On top of a 96-cylinder block lie 96 greased O-rings, each in an open gland 5.7 mm across. This plate has to keep them in while the pistons slide, and guide the pistons so that they stay central in their rings.

Datum: centre of the 8 x 12 grid, 9 mm pitch, on the block's top face. The pistons are ground stainless, 4 mm in diameter. The block measures 132 mm wide, 42 mm forward and 43 mm rearward of the datum. It has M2.5 threads at x 0 and ±36, y 0 and ±27, and 3 mm dowels at x ±45, y 0.

Four push rods at x ±45, y ±18 have 5 mm heads that sink into the plate, with 4.9 mm springs beneath them. The piston plate comes down flat and must stop 3 mm above the block.

Rising pistons drag the rings against the plate with less than 630 N in all. Temperature is 4 to 40 °C. Quantity: 200 a year.

The pistons rub on this plate at every stroke, so it is acetal, which slides on ground steel without scoring it and takes up little moisture. It is milled from sheet, with all holes drilled from one zero.

The guide holes are 4.1 mm, which leaves 0.05 mm round each piston. They also cover 0.8 mm of the gland's edge all round, so a ring cannot follow its piston out.

The thickness is 3 mm because the piston plate lands on the top face at the end of its travel. For the same reason the nine M2.5 screws are countersunk: their heads go 1.55 mm deep and leave nothing proud. At 630 N each screw would hold 630 / 9 = 70 N.

The push rods get 5.4 mm holes, wide enough for heads and springs. At least 1.5 mm of acetal remains between any two holes.

Two 3.02 mm holes fit the block's dowels, so the guides line up with the glands before the screws are tightened. The outline follows the block.

The model, in CadQuery:

```python
"""Seal plate."""

import cadquery as cq

CLEAR = {2: 2.4, 2.5: 2.9, 3: 3.4, 4: 4.5, 5: 5.5}
CONE = 2.24  # a countersunk head over its thread
SIDES = (-1, 1)


def pairs(x, *ys):
    """Places to the left and right of the middle."""
    return [(s * x, y) for y in ys for s in SIDES]


def row(pitch, count, middle=0):
    return [middle + pitch * (k - (count - 1) / 2) for k in range(count)]


DOWEL_SLIP = 3.02
GRID, COLUMNS, ROWS = 9, 12, 8  # pitch 9, wells 96
CHANNELS = [(x, y) for y in row(GRID, ROWS) for x in row(GRID, COLUMNS)]
HEAD_W = 132
HEAD_FRONT = -42
HEAD_BACK = 43
HEAD_R = 4
PLATE_DOWELS = pairs(5 * GRID, 0)
PLATE_SCREWS = [(x, y) for y in row(3 * GRID, 3) for x in row(4 * GRID, 3)]
SEAL_PLATE_T, GUIDE_D = 3, 4.1
PUSH_RODS = pairs(5 * GRID, -2 * GRID, 2 * GRID)
WELL_D = 5.4

plate = (
    cq.Workplane("XY")
    .box(HEAD_W, HEAD_BACK - HEAD_FRONT, SEAL_PLATE_T, centered=(True, False, False))
    .translate((0, HEAD_FRONT, 0))
    .edges("|Z and <Y")
    .fillet(HEAD_R)
    .faces(">Z")
    .workplane(origin=(0, 0, SEAL_PLATE_T))
    .pushPoints(CHANNELS)
    .hole(GUIDE_D)
    .pushPoints(PUSH_RODS)
    .hole(WELL_D)
    .pushPoints(PLATE_DOWELS)
    .hole(DOWEL_SLIP)
    .pushPoints(PLATE_SCREWS)
    .cskHole(CLEAR[2.5], CONE * 2.5, 90)
)

result = plate
```
